The legs of a spraying drone stand on two tubular skids. We need the joint between leg and skid, 8,000 a year.

Datum: skid axis, at the leg's axis.

- The skid is a laminate tube of 20 mm diameter that runs through the joint. On the side facing the leg it has 3.2 mm holes at ±15.5 mm for M3 screws.
- The leg is a laminate tube, 25 mm outside and 23 mm inside, square to the skid. Its end is 20 mm from the skid's axis, and it is glued.
- Installed, skid and leg are turned together so that the leg leans 19° from upright.
- A hard landing puts 190 N, upright, on each joint.
- The ground is 20 mm below the skid's axis and must not be touched.
- Mud, fertiliser and pesticide.

Both tubes are thin laminate, so the joint should hold them over some length and not by screws alone. A die-cast tee in A380 does this in one piece. This alloy contains copper and pits in fertiliser, so the casting gets a conversion coat all over and paint outside; spigot, bore and threads are masked from the paint, which would spoil their fits.

The sleeve round the skid is 38 mm long and 26.5 mm in diameter, which leaves 6.7 mm above the ground. Its bore is 20.1 mm in the middle and widens slightly toward both ends, so a slide can be drawn from each side. Two M3 threads in its wall, which is 3.0 mm thick there, take screws that enter the skid's holes and stop it from turning or sliding.

For the leg, a spigot of 22.9 mm diameter and 28 mm length goes inside the tube, with 0.05 mm of glue gap a side at its root. The leg's end rests on a collar, so the landing load doesn't shear the glue. The spigot is cored out to a wall of 1.7 to 2.7 mm, which saves weight and keeps the casting even.

The part in FreeCAD (millimetres):

```python
"""Skid tee."""

import math
import FreeCAD as App
import Part
from FreeCAD import Vector

CORE_DRAFT = 0.6
LEAD_IN = 0.6
LEG_D = 25
SKID_D = 20
THIN_WALL = 1
TEE_LEN, TEE_D, TEE_COLLAR, TEE_SPIGOT, TEE_SCREW_Y = 38, 26.5, 20, 28, 15.5
UP, DOWN = Vector(0, 0, 1), Vector(0, 0, -1)


def tan(degrees):
    return math.tan(math.radians(degrees))


def peg(at, along, d, length, taper=0):
    """A round boss or core from a point, narrowing by taper degrees."""
    if taper:
        return Part.makeCone(d / 2, d / 2 - length * tan(taper), length, at, along)
    return Part.makeCylinder(d / 2, length, at, along)


def lead_in(mouth, along, d):
    """A chamfer at the mouth of a bore."""
    return peg(mouth, along, d + 2 * LEAD_IN, 2 * LEAD_IN, 45)


def skid_tee_casting():
    spigot = LEG_D - 2 * THIN_WALL - 0.1
    piece = peg(Vector(0, -TEE_LEN / 2, 0), Vector(0, 1, 0), TEE_D, TEE_LEN)
    piece = piece.multiFuse([
        peg(Vector(0, 0, 0), UP, LEG_D - 0.6, TEE_COLLAR),
        peg(Vector(0, 0, TEE_COLLAR), UP, spigot, TEE_SPIGOT - 1, CORE_DRAFT),
        peg(Vector(0, 0, TEE_COLLAR + TEE_SPIGOT - 1), UP, spigot - 2 * (TEE_SPIGOT - 1) * tan(CORE_DRAFT), 1, 25),
    ]).removeSplitter()
    piece = piece.cut(peg(Vector(0, 0, TEE_COLLAR + TEE_SPIGOT), DOWN, spigot - 4, TEE_SPIGOT + TEE_COLLAR - TEE_D / 2 - 0.5, 1.5))
    for side in (1, -1):
        piece = piece.cut(peg(Vector(0, 0, 0), Vector(0, side, 0), SKID_D + 0.1, TEE_LEN / 2, -CORE_DRAFT))
        piece = piece.cut(lead_in(Vector(0, side * TEE_LEN / 2, 0), Vector(0, -side, 0), SKID_D + 0.2))
    return piece


piece = skid_tee_casting()

# Tapped holes through the top wall; a thread is drawn at its major diameter.
for y in (-TEE_SCREW_Y, TEE_SCREW_Y):
    piece = piece.cut(peg(Vector(0, y, 0), UP, 3, TEE_D / 2 + 1))

result = piece.removeSplitter()
Part.show(result)
```
